Design the side wall of a tracked sprayer's hull; we need 600 a year. It joins deck, cross members and track drive. All sizes in mm; x runs aft from the machine's datum, z up from the ground.

- Deck underside: z 607. Under it, cross tubes 40 wide and 60 high at x -830, -480, 170, 720 and 1070, and a nose tube of the same section with its rear face at x -1050.
- Axle tubes 100 wide, 40 high pass through at x -480 and 600, undersides at z 188, the lowest the wall may reach: a floor plate is welded under its edge from x -950 to -690.
- Drive hub: spigot 110 at x -785, z 285, six M12 on a 160 circle. Pull 26 kN at worst; a doubler takes its overhang.
- Front plate at x -1000. The rear plate's outer face rises from x 732, z 190 to x 942, z 422, then upright to the deck.
- Fan post from x 1090 to 1150, foot at z 520.
- Bumper arm: two M12 at x -970 and -910, z 510.
- Rear shackle, 22 mm pin, at x 1010, z 525; 10 kN.
- A driver must reach a roller bolt at x 130, z 363.

Mud and stones.

The wall ties many members together in one plane, so a flat laser-cut plate does it: the beam cuts outline, notches and holes in one setting, and they stay true to each other. I take S355, 6 mm thick.

Five notches in the upper edge and two in the lower one locate the tubes for welding, with 0.2 mm of play on each side. The lower edge lies at z 188, then rises along the rear plate, 7 mm outside it to leave room for the weld. A tongue runs on to x 1144, to be welded to the fan post.

The hub's hole is 110.4 across. Its pull of 26 kN presses on 110 × 6 mm with 39 MPa. The M12 holes are 13.5.

The shackle's eye is 26 across, with 29 mm of plate below it. A 10 kN pull gives 10,000 / (2 × 29 × 6) = 29 MPa of shear. A 36 mm hole at x 130 lets the driver through to the roller's bolt.

The part in CadQuery (millimetres):

```python
"""Hull side, drawn flat: x is the brief's x, y is the brief's z, and the plate's thickness runs along z."""

import cadquery as cq

FLOOR = 3
HULL_T = 6
CLEAR = {3: 3.4, 4: 4.5, 5: 5.5, 6: 6.6, 8: 9, 10: 11, 12: 13.5, 20: 22}
DECK = 610
NOSE_X = -1090
TAIL_X = 1090
TUBE_W = 40
TUBE_H = 60
DECK_UNDER = DECK - FLOOR
TUBE_UNDER = DECK_UNDER - TUBE_H
DECK_TUBES = (-830, -480, 170, 720, TAIL_X - TUBE_W / 2)
HULL_FLOOR = 188
HULL_FRONT = -1000
HULL_HEEL = 740
HULL_REAR = 950
HULL_KNEE = 420
APRON_Z = 425
AXLE_TUBES, AXLE_TUBE_W, AXLE_TUBE_H = (-480, 600), 100, 40
TOW_D = 26
TOW_REAR = (1010, 525)
BUMPER_BOLTS = [(-970, 510), (-910, 510)]
SPROCKET_X = -785
SPROCKET_Z = 285
CARRIER_X, CARRIER_Z = 130, 363
HUB_D = 110
HUB_PCD = 160
BACK_X = TAIL_X + TUBE_H
POST_FOOT = 520
GROMMET_D = 36


def plate(*corners):
    """A plate through corners (u, v), or (u, v, radius) where they are rounded."""
    body = cq.Workplane("XY").polyline([c[:2] for c in corners]).close().extrude(HULL_T)
    for u, v, r in (c for c in corners if len(c) > 2):
        body = body.edges(cq.selectors.NearestToPointSelector((u, v, HULL_T / 2))).fillet(r)
    return body


side = plate((NOSE_X + TUBE_W, DECK_UNDER), (NOSE_X + TUBE_W, TUBE_UNDER - 40), (HULL_FRONT, APRON_Z, 30),
             (HULL_FRONT, HULL_FLOOR, 50), (HULL_HEEL, HULL_FLOOR, 30),
             (HULL_REAR, HULL_KNEE, 30), (HULL_REAR, 470, 30), (BACK_X - 6, POST_FOOT - 10, 10), (BACK_X - 6, DECK_UNDER))

# notches locate the cross tubes
deck_notches = (
    cq.Workplane("XY")
    .pushPoints([(x, (TUBE_UNDER + DECK) / 2) for x in DECK_TUBES])
    .rect(TUBE_W + 0.4, DECK - TUBE_UNDER)
    .extrude(HULL_T)
)
axle_notches = (
    cq.Workplane("XY")
    .pushPoints([(x, (HULL_FLOOR + AXLE_TUBE_H) / 2) for x in AXLE_TUBES])
    .rect(AXLE_TUBE_W + 0.4, HULL_FLOOR + AXLE_TUBE_H)
    .extrude(HULL_T)
)
side = side.cut(deck_notches).cut(axle_notches)

side = (
    side.faces(">Z").workplane(origin=(SPROCKET_X, SPROCKET_Z, 0))
    .hole(HUB_D + 0.4)
    .polarArray(HUB_PCD / 2, 0, 360, 6).hole(CLEAR[12])
)
side = (
    side.faces(">Z").workplane(origin=(0, 0, 0))
    .pushPoints(BUMPER_BOLTS).hole(CLEAR[12])
    .pushPoints([TOW_REAR]).hole(TOW_D)
    .pushPoints([(CARRIER_X, CARRIER_Z)]).hole(GROMMET_D)  # lets a driver reach the carrier roller's bolt
)

result = side
```
